Design the shaft of a small outrunner motor that turns a propeller directly, at up to 15,000 rpm. Heights are from the motor's mounting face.

- Two ball bearings, bore 5 mm, inner rings 6.9 mm outside, at 3 to 8 mm and 18 to 23 mm. The rotor must lift out by hand once one screw is removed.
- That screw is M2.5 x 6 with a 0.5 mm washer, put in from below. It must not squeeze the bearings.
- The rotor's cap has a 5.000 mm bore from 24 to 29.5 mm, and stays on for good.
- The propeller sits from 29.5 to 39.5 mm, bore 5.05 mm, and centres on the shaft. Above it is an M5 x 0.8 lock nut with a nylon insert, 6 mm high. Its drag must not turn the shaft in the cap.
- The propeller pulls upward with up to 40 N.
- Outdoors, no lubrication beyond the bearings' own. 4,800 a year.

A sliding fit in two bearings and a permanent fit in the cap need hard, accurate diameters that don't rust: stainless 420, turned, hardened and ground.

The journal is 4.99 mm, so the rotor lifts out, with 2 to 15 microns of play. A 6.6 mm collar from 23 to 24 mm rests on the upper bearing, touching its inner ring only, and also stops the cap. Above it the seat is 5.018 mm, an 18 micron press. Alone, that press wouldn't surely hold against the lock nut: with the bore 8 microns over size and the seat 2.5 under, 7.5 microns are left, which over a wholly smooth seat grip with about 1 Nm, while a new nut can drag with 1.6 Nm. So the foot of the seat, from 24 to 26.5 mm, has a straight knurl of 32 teeth, 5.1 mm over its crests, that bites into the cap's bore; the smooth seat above it goes in first and centres the cap. Even in the widest bore the teeth bite 0.046 mm deep. Over 2 mm of their length that gives 2.9 mm² of flank, and the nut's 1.6 Nm, or 640 N at the bore, presses on it with about 220 MPa; the cap's 7075 aluminium yields near 480 MPa. The knurl is rolled before hardening, and only the smooth part of the seat is ground.

The shaft ends at 2.9 mm, 0.1 mm below the lower bearing. The washer therefore tightens on the shaft and leaves the balls free. Its M2.5 thread is 6.5 mm deep; 40 N over 3.4 mm² is only 12 MPa in the screw.

The M5 thread starts at 36.5 mm and ends at 46 mm. That leaves 7 mm of plain shank to centre the propeller, and the nut is threaded over its full height. The tip has a 2 mm blind hole.

CAD program (CadQuery, mm):

```python
"""Motor shaft."""

import math
import cadquery as cq

EDGE = 0.3
BEARING_BORE = 5
JOURNAL_D = BEARING_BORE - 0.01  # slides in both inner rings with 2 to 15 microns of play, so the bell lifts off by hand
STATOR_H = 15
Z_STATOR = 8
Z_TUBE = Z_STATOR + STATOR_H
Z_LOWER_BEARING = 3
Z_SEAT = 29.5
Z_BOSS = 24
KNURL_L, KNURL_D = 2.5, 5.1  # the foot of the seat is knurled against the lock nut's drag
KNURL_TEETH, KNURL_CUT = 32, 0.28  # 0.5 mm pitch; the grooves are square-cornered, and reach below the bore to take the metal that the teeth push aside
CAP_PRESS = 0.018
END_PLAY = 0.1  # the washer seats on the shaft, so its screw never loads the balls
Z_SHAFT_END = Z_LOWER_BEARING - END_PLAY
SHAFT_D = 5
COLLAR_D = 6.6
Z_SHAFT_TOP = 46
END_TAP, END_TAP_DEEP, END_DRILL_DEEP = 2.5, 6.5, 8
TIP_HOLE, TIP_HOLE_DEEP = 2, 3


def turned(profile):
    """A round piece, from its half section (radius, z) revolved about z."""
    return cq.Workplane("XZ").polyline(profile).close().revolve(360, (0, 0), (0, 1))


def shaft_profile():
    journal, seat, collar, stud, crest = JOURNAL_D / 2, (SHAFT_D + CAP_PRESS) / 2, COLLAR_D / 2, SHAFT_D / 2, KNURL_D / 2
    return [(journal - EDGE, Z_SHAFT_END), (journal, Z_SHAFT_END + EDGE), (journal, Z_TUBE), (collar, Z_TUBE), (collar, Z_BOSS),
            (crest, Z_BOSS), (crest, Z_BOSS + KNURL_L - 0.2), (seat, Z_BOSS + KNURL_L),
            (seat, Z_SEAT - 0.5), (stud, Z_SEAT - 0.2), (stud, Z_SHAFT_TOP - 0.5), (stud - 0.5, Z_SHAFT_TOP)]


def make_motor_shaft():
    z, core = Z_SHAFT_END, 1.025
    end_hole = [(0, z + END_DRILL_DEEP + 0.6), (core, z + END_DRILL_DEEP), (core, z + END_TAP_DEEP), (END_TAP / 2, z + END_TAP_DEEP), (END_TAP / 2, z)]
    tip_hole = [(TIP_HOLE / 2, Z_SHAFT_TOP), (TIP_HOLE / 2, Z_SHAFT_TOP - TIP_HOLE_DEEP), (0, Z_SHAFT_TOP - TIP_HOLE_DEEP - 0.6)]
    shaft = turned(end_hole + shaft_profile() + tip_hole)
    # the knurl's grooves
    grooves = (
        cq.Workplane("XY", origin=(0, 0, Z_BOSS))
        .polarArray(KNURL_D / 2, 0, 360, KNURL_TEETH)
        .polygon(4, KNURL_CUT * math.sqrt(2))
        .extrude(KNURL_L)
    )
    return shaft.cut(grooves)


result = make_motor_shaft()
```
